- This part closes the right end of a freezer rack and takes the pull of its handle.
- Datum: outer face, front edge, lower edge.
- A thin wrapper is joined to it at the top, back and bottom: inner faces at z = 0 and 186.8 and at y = 138.5, ending 2.3 mm in from the outer face. Its folded front edge fills 5.8 mm back and 1.5 mm down under the roof.
- Finger openings in the wrapper's back begin 32 mm in.
- Three shelves are joined to the inner face, upper faces at z = 47.2, 93.4 and 139.6, with 10 mm flanges turned down.
- Two handle posts have 3 mm studs at y = 20.5 and 117.5, z = 97.5.
- Load: 200 N outward, shared by the posts; prying raises it to 220 N at each stud.
- Washed; melt water must escape. -80 to 121 °C.
- Yearly need: 1,000.

The handle pulls straight out of the sheet, so thickness is settled at the studs. I take 1 mm of 304. Bending stress goes with 1/t², and 0.5 mm would see four times as much. The studs sit 4.1 mm above the middle shelf, which braces the sheet there. I estimate 200 MPa beside them, to be tested against 230 MPa at yield.

The wall is laser cut and folded on the brake. Three inward flanges, 14 mm wide, give 11.7 mm of lap under the wrapper for spot welds. The top flange begins 7 mm behind the front, clear of the wrapper's folded edge. The back flange stops 3 mm short of the top and bottom, which keeps the folds apart and leaves open corners for water.

The stud holes are 3.2 mm, a slip fit for welding from inside. The front edge also has a slit, 12 × 1.2 mm, near its top.

The part in CadQuery (millimetres):

```python
"""Right end wall."""

import cadquery as cq

ROWS = 4
ROW_PITCH = 46.2
DEPTH = 140
SHEET, END_SHEET = 0.5, 1  # stock thicknesses
FOOT, HEM_DEPTH = SHEET + END_SHEET, 4 * SHEET  # the lowest bays begin on the walls' feet, the highest end at the hem
HEIGHT = FOOT + ROWS * ROW_PITCH - SHEET + HEM_DEPTH
FRONT = 2 * SHEET  # the hem's nose stands this far before the walls
WALL_HEIGHT, WALL_DEPTH = HEIGHT - 2 * SHEET, DEPTH - SHEET - FRONT
FLANGE = 14
CORNER_GAP = 3  # the back flanges stop short of the top and bottom ones
SLIT_LENGTH, SLIT_WIDTH, SLIT_DOWN = 12, 1.2, 7
SPOT_D, SPOT_DENT, SPOT_INSET = 2.5, 0.05, 8  # the dents that the welding electrodes leave
SPOT_YS = (12, DEPTH / 2, DEPTH - 12)  # the front row of spot welds lies behind the hem
NOTCH_LENGTH = 7
PIVOT_Y = DEPTH / 2
PIVOT_Z = 95
POST_PITCH = 97  # the handle's bends bear on the posts, which keep its legs apart under a pull
POST_YS = [PIVOT_Y - POST_PITCH / 2, PIVOT_Y + POST_PITCH / 2]
STUD_HOLE = 3.2
STUD_UP = 3


def weld_dent():
    return cq.Solid.makeCone(SPOT_D / 2 - SPOT_DENT, SPOT_D / 2, SPOT_DENT, pnt=cq.Vector(0, 0, -SPOT_DENT))


def block(low, high):
    """A box between two opposite corners."""
    size = [b - a for a, b in zip(low, high)]
    return cq.Workplane("XY", origin=low).box(*size, centered=False)


def flanged_wall(t):
    """An upright sheet with its right face on x = 0 and three flanges toward -x."""
    inner, outer = t, 2 * t  # bend radii
    channel_end = WALL_DEPTH - 2 * t
    wall = (
        block((-FLANGE, 0, 0), (0, channel_end, WALL_HEIGHT))
        .edges("|Y and >X").fillet(outer)
        .cut(
            block((-FLANGE, 0, t), (-t, channel_end, WALL_HEIGHT - t))
            .edges("|Y and >X").fillet(inner)
        )
    )
    # back flange
    bottom, top = CORNER_GAP, WALL_HEIGHT - CORNER_GAP
    back = (
        block((-FLANGE, WALL_DEPTH / 2, bottom), (0, WALL_DEPTH, top))
        .edges("|Z and >X and >Y").fillet(outer)
        .cut(
            block((-FLANGE, WALL_DEPTH / 2, bottom), (-t, WALL_DEPTH - t, top))
            .edges("|Z and >X and >Y").fillet(inner)
        )
    )
    # the top flange begins behind the hem
    notch = block((-2 * t - FLANGE, 0, WALL_HEIGHT - t), (-2 * t, NOTCH_LENGTH, WALL_HEIGHT))
    dent = weld_dent()
    dents = (
        cq.Workplane("XY", origin=(-SPOT_INSET, -FRONT, t))
        .pushPoints([(0, y) for y in SPOT_YS])
        .eachpoint(lambda loc: dent.moved(loc), useLocalCoordinates=False)
    ) if False else cq.Workplane(
        obj=cq.Compound.makeCompound(
            [dent.moved(cq.Location((-SPOT_INSET, y - FRONT, t))) for y in SPOT_YS]
        )
    )
    return wall.union(back).cut(notch).cut(dents)


def end_wall_openings():
    """The slit in the front edge and the holes for the handle posts."""
    return (
        cq.Workplane("YZ")
        .moveTo(0, WALL_HEIGHT - SLIT_DOWN)
        .slot2D(2 * SLIT_LENGTH, SLIT_WIDTH)
        .extrude(-FLANGE)
        .pushPoints([(y - FRONT, PIVOT_Z + STUD_UP - SHEET) for y in POST_YS])
        .circle(STUD_HOLE / 2)
        .extrude(-FLANGE)
    )


result = flanged_wall(END_SHEET).cut(end_wall_openings())
```
